Design the clamp that holds one foot of a plastic cable channel down on a flat steel arm. Two are used per bracket, 40,000 a year. The datum is the screw's axis at the arm's top face, with "forward" towards the foot.
- Arm: 5 mm thick, with a round-ended slot running forward, 7.4 mm wide less 0.08 mm of paint a face. The clamp slides along it and must stop against its forward end.
- Screw: 1/4-20, from below, pulling 1,200 N. Its 19 mm washer lies under the arm.
- Thread: a bought self-clinching nut, body 11.1 mm, in an 8.75 mm hole, pressed in from above.
- Foot: a flange 3.0 to 3.4 mm thick, lying on the arm and reaching 5.7 mm out from its stem.
- The clamp must not turn with its screw; there is no second tool.
- It holds 150 N of lift.
- Indoors, black.

Three fingers from one piece of 2 mm DC01 do the work. The outer two step up into jaws, 10.7 mm wide. Their gap is 2.7 mm at the root, under the thinnest flange, and flares at 10 degrees to 3.57 mm at the tip, over the thickest. The screw therefore draws the clip down on the flange's edge 12 mm in front and on its heel 7.6 mm behind, pressing the foot with up to 1,200 x 7.6 / 19.6 = 465 N.

The middle finger, 6.6 mm wide, slopes down through the slot at 45 degrees. It keeps the clip from turning, stops the flange with about 4 mm under the jaws, and butts on the slot's end. It passes the arm's underside well forward of the washer.

A progressive die suits 40,000 a year. Reliefs one thickness wide run past the bends, inside radii are 1 mm, and the fingers point along the strip so that they bend across the grain. The clip is powder coated with the nut's seat plugged. That nut sits closer to the edges than usual, so pressing needs a backing nest and trials.

The part in OpenSCAD (millimetres):

```openscad
// Slide clip.

$fn = 96;

FOOT_T = 3.2;  // thickness of a flange, within 0.2
CLIP_T = 2;
CLIP_W = 32;
CLIP_BACK = 7.6;
CLIP_CORNER_R = 3;
NUT_HOLE_D = 8.75;  // mounting hole of a 1/4-20 clinch nut
BEND_R = 1;
TIP_R = 1;
RELIEF_W = 2;
FINGER_ROOT = 7;  // centre of the reliefs' round ends
JAW_LEAD = 0.8;  // flat before the first bend
JAW_STEP = 65;  // degrees of the joggle
JAW_FLARE = 10;  // degrees; the tip stands clear of the thickest foot, and leads it in
JAW_L = 5;
JAW_PINCH = 0.5;  // the root is lower than the thinnest foot, so the screw draws the clip down on foot and heel, as a strap clamp
JAW_GAP = FOOT_T - JAW_PINCH;
JAW_BENDS_RISE = (BEND_R + CLIP_T) * (1 - cos(JAW_STEP)) + BEND_R * (cos(JAW_FLARE) - cos(JAW_STEP));
JAW_RISER = (JAW_GAP - JAW_BENDS_RISE) / sin(JAW_STEP);
TAB_W = 6.6;  // runs in the slot, and keeps the clip from turning with its screw
TAB_LEAD = 1.5;
TAB_SLOPE = 45;
TAB_L = 8;  // its upper edge ends within the arm's thickness, and butts on the slot's end
JAW_W = (CLIP_W - TAB_W) / 2 - RELIEF_W;
JAW_RUN = [[JAW_LEAD, JAW_STEP], [JAW_RISER, JAW_FLARE - JAW_STEP], [JAW_L, 0]];  // each flat, and the bend after it
TAB_RUN = [[TAB_LEAD, -TAB_SLOPE], [TAB_L, 0]];

relief_y = (TAB_W + RELIEF_W) / 2;
jaw_y = (CLIP_W - JAW_W) / 2;
eps = 0.01;

// A station is [x, z, heading], on the middle of the strip.
function ahead(s, flat) = [s[0] + flat * cos(s[2]), s[1] + flat * sin(s[2]), s[2]];

function turn(s, bend) =
    let (r = (BEND_R + CLIP_T / 2) * sign(bend), turned = s[2] + bend)
    [s[0] + r * (sin(turned) - sin(s[2])), s[1] + r * (cos(s[2]) - cos(turned)), turned];

// ends of the flats, and points along the bends
function stations(run, s, i = 0) =
    i == len(run) ? [] :
    let (
        flat_end = ahead(s, run[i][0]),
        bend = run[i][1],
        steps = ceil($fn * abs(bend) / 360)
    )
    concat(
        [flat_end],
        [for (k = [1:1:steps]) turn(flat_end, bend * k / steps)],
        stations(run, turn(flat_end, bend), i + 1)
    );

// A jaw or the guide tab: a strip that leaves the clip's base along its flats and bends.
module finger(width, run) {
    t = CLIP_T / 2;
    path = concat([[FINGER_ROOT - eps, t, 0]], stations(run, [FINGER_ROOT, t, 0]));
    lower = [for (s = path) [s[0] + t * sin(s[2]), s[1] - t * cos(s[2])]];
    upper = [for (i = [len(path) - 1:-1:0])
        let (s = path[i]) [s[0] - t * sin(s[2]), s[1] + t * cos(s[2])]];
    tip = path[len(path) - 1];

    difference() {
        rotate([90, 0, 0])
            linear_extrude(width, center = true)
                polygon(concat(lower, upper));
        translate([tip[0], 0, tip[1]])
            rotate([0, -tip[2], 0])
                linear_extrude(CLIP_T + 2 * eps, center = true)
                    for (side = [0, 1])
                        mirror([0, side])
                            translate([-TIP_R, width / 2 - TIP_R])
                                difference() {
                                    square(TIP_R + eps);
                                    circle(TIP_R);
                                }
    }
}

module base() {
    linear_extrude(CLIP_T)
        difference() {
            hull() {
                for (side = [-1, 1])
                    translate([CLIP_CORNER_R - CLIP_BACK, side * (CLIP_W / 2 - CLIP_CORNER_R)])
                        circle(CLIP_CORNER_R);
                translate([0, -CLIP_W / 2])
                    square([FINGER_ROOT, CLIP_W]);
            }
            circle(d = NUT_HOLE_D);
            for (side = [-1, 1])
                translate([FINGER_ROOT, side * relief_y])
                    circle(d = RELIEF_W);
        }
}

module clip() {
    union() {
        base();
        for (side = [-1, 1])
            translate([0, side * jaw_y, 0])
                finger(JAW_W, JAW_RUN);
        finger(TAB_W, TAB_RUN);
    }
}

clip();
```
